Sixteen suction cups lift cartons under a robot. One housing holds the cups, the vacuum parts and the electronics.

Datum: centre of the underside, z up.
- Cups: G1/8 studs, 7.5 mm long, on a 4 x 4 grid of 36 x 52 mm.
- A plate of 146 x 200 mm seals against the floor inside, round a vacuum space of 120 x 174 mm at -60 kPa. It has M4 screws at (±66.5, 0), (±66.5, ±72) and (±30, ±93.5).
- Parts on that plate reach up to z = 51.
- Lid: 190 x 264 mm, corner radius 22, with M5 screws at (±79, ±116).
- The pump's exhaust leaves through a G1/8 silencer in a side.
- Cartons of 250 x 300 mm must not be overhung.
- Load: 80 N of carton, knocks against stacked cartons.
- 300 a year, IP40.

Milled from solid, this tray would begin as 7.6 kg of aluminium and end under 2. A sand casting in A356 on one core comes close to shape. Then rim, underside and sealing land are milled, the holes drilled and tapped, and the body painted.

It is 56 mm high, which clears the parts at 51. The sides lean in by 12°, so the pattern draws easily, and the underside shrinks to about 166 x 240 mm, away from neighbouring cartons. The walls are 4 mm thick.

The floor is 6 mm, with a land of 147 x 201 mm raised to 8. Only the land needs milling for the seal, and its 8 mm take the whole stud of a cup. The vacuum bends it with about 8 MPa across the rows of threads.

Four tapered posts in the corners rise from the floor and take the lid's M5 threads. Plain round ones would stand only 0.35 mm off the corner behind them at the rim, and this slit would narrow to nothing further down, where the core's sand would crumble. So each post is filled out with metal to its two walls, up to the rim, and no sand there is thinner than 5 mm. The silencer's thread sits high in one end wall, above the plate.

The part in build123d (millimetres):

```python
"""Gripper body."""

from dataclasses import dataclass
from math import cos, radians, sin, tan
from build123d import *

PITCH = {2.5: 0.45, 3: 0.5, 4: 0.7, 5: 0.8, 6: 1, 8: 1.25, 10: 1.5}
G18, G18_PITCH = 9.73, 0.907  # ISO 228 G1/8
GRIPPER_SIZE, GRIPPER_CORNER, GRIPPER_SLOPE = (190, 264), 22, 12
GRIPPER_HEIGHT, GRIPPER_WALL, GRIPPER_FLOOR = 56, 4, 8
LID_SCREWS = [(x, y) for x in (-79, 79) for y in (-116, 116)]
CUPS = [(36 * i, 52 * k) for i in (-1.5, -0.5, 0.5, 1.5) for k in (-1.5, -0.5, 0.5, 1.5)]
MANIFOLD_SIZE = (146, 200)
MANIFOLD_SCREWS = [(x, y) for x in (-66.5, 66.5) for y in (-72, 0, 72)] + [(x, y) for x in (-30, 30) for y in (-93.5, 93.5)]
SILENCER_Z = 40


def polar(r, angle):
    return r * cos(radians(angle)), r * sin(radians(angle))


def frame(origin, z, x=None):
    return Location(Plane(origin, x_dir=x, z_dir=z))


UP, DOWN = (0, 0, 1), (0, 0, -1)


@dataclass(frozen=True)
class Bore:
    """A hole from its mouth inward. kind: drilled, reamed or flat (a seat with a flat floor)."""

    at: tuple
    along: tuple
    d: float
    depth: float
    kind: str = "drilled"
    sink: float = 0
    tap: float = 0
    pitch: float = 0
    thread: float = 0
    through: bool = False


def tapped(at, along, m, thread, pitch=None, through=False):
    pitch = pitch or PITCH[m]
    return Bore(tuple(at), tuple(along), round((m - pitch) * 20) / 20, thread + (0 if through else 2 * pitch), tap=m, pitch=pitch, thread=thread, through=through)


def drills(holes):
    """The solids that the holes take away."""
    solids = []
    for h in holes:
        r = h.d / 2
        steps = [(h.tap / 2, -0.2), (h.tap / 2, h.thread), (r, h.thread)] if h.tap else [(h.sink / 2 + 0.2, -0.2), (r, h.sink / 2 - r)] if h.sink else [(r, -0.2)]
        points = [(0, -0.2), *steps[:2], (0, h.depth)] if h.tap and h.through else [(0, -0.2), *steps, (r, h.depth), (0, h.depth)]
        solids.append(frame(h.at, h.along) * Solid.revolve(section(points), 360, Axis.Z))
    return solids


def section(profile):
    """Half the section of a round piece, from its corners (radius, z)."""
    return Face(Wire.make_polygon([(r, 0, z) for r, z in profile]))


SILENCER_PLACE = frame((0, (GRIPPER_HEIGHT - SILENCER_Z) * tan(radians(GRIPPER_SLOPE)) - GRIPPER_SIZE[1] / 2, SILENCER_Z), (0, *polar(-1, GRIPPER_SLOPE)))


def gripper_tray(stock=0.0):
    """Outside and room of the casting; stock lies on its rim, its underside and the land of the manifold."""
    grow = 2 * stock * tan(radians(GRIPPER_SLOPE))
    rim = Plane.XY.offset(GRIPPER_HEIGHT + stock).reverse()
    with BuildPart() as room:
        with BuildSketch(rim):
            RectangleRounded(*(v + grow - 2 * GRIPPER_WALL for v in GRIPPER_SIZE), GRIPPER_CORNER + grow / 2 - GRIPPER_WALL)
        extrude(amount=GRIPPER_HEIGHT + stock - GRIPPER_FLOOR + 2, taper=GRIPPER_SLOPE)
        fillet(room.faces().sort_by(Axis.Z)[0].edges(), 3)
        with BuildSketch():  # the lid's posts, round toward the room and filled out to both walls behind
            with Locations(*[(x + 10 * x / abs(x), y + 10 * y / abs(y)) for x, y in LID_SCREWS]):
                RectangleRounded(42, 42, 11)
        extrude(amount=GRIPPER_HEIGHT + 5, taper=1.88, mode=Mode.SUBTRACT)
        with BuildSketch(Plane.XY.offset(GRIPPER_FLOOR - 3)):
            RectangleRounded(*(v + 2 for v in MANIFOLD_SIZE), 13)
        extrude(amount=3 + stock, taper=10, mode=Mode.SUBTRACT)
    with BuildPart() as tray:
        with BuildSketch(rim):
            RectangleRounded(*(v + grow for v in GRIPPER_SIZE), GRIPPER_CORNER + grow / 2)
        extrude(amount=GRIPPER_HEIGHT + 2 * stock, taper=GRIPPER_SLOPE)
    return tray.part, room.part


def gripper_body_holes():
    return [*(tapped((*p, GRIPPER_HEIGHT), DOWN, 5, 12) for p in LID_SCREWS), *(tapped((*p, 0), UP, G18, GRIPPER_FLOOR, G18_PITCH, through=True) for p in CUPS),
            *(tapped((*p, 0), UP, 4, GRIPPER_FLOOR, through=True) for p in MANIFOLD_SCREWS),
            tapped(SILENCER_PLACE.position, -Plane(SILENCER_PLACE).z_dir, G18, GRIPPER_WALL + 0.5, G18_PITCH, through=True)]


tray, room = gripper_tray()
with BuildPart() as body:
    add(tray)
    add([room, *drills(gripper_body_holes())], mode=Mode.SUBTRACT)

result = body.part
```
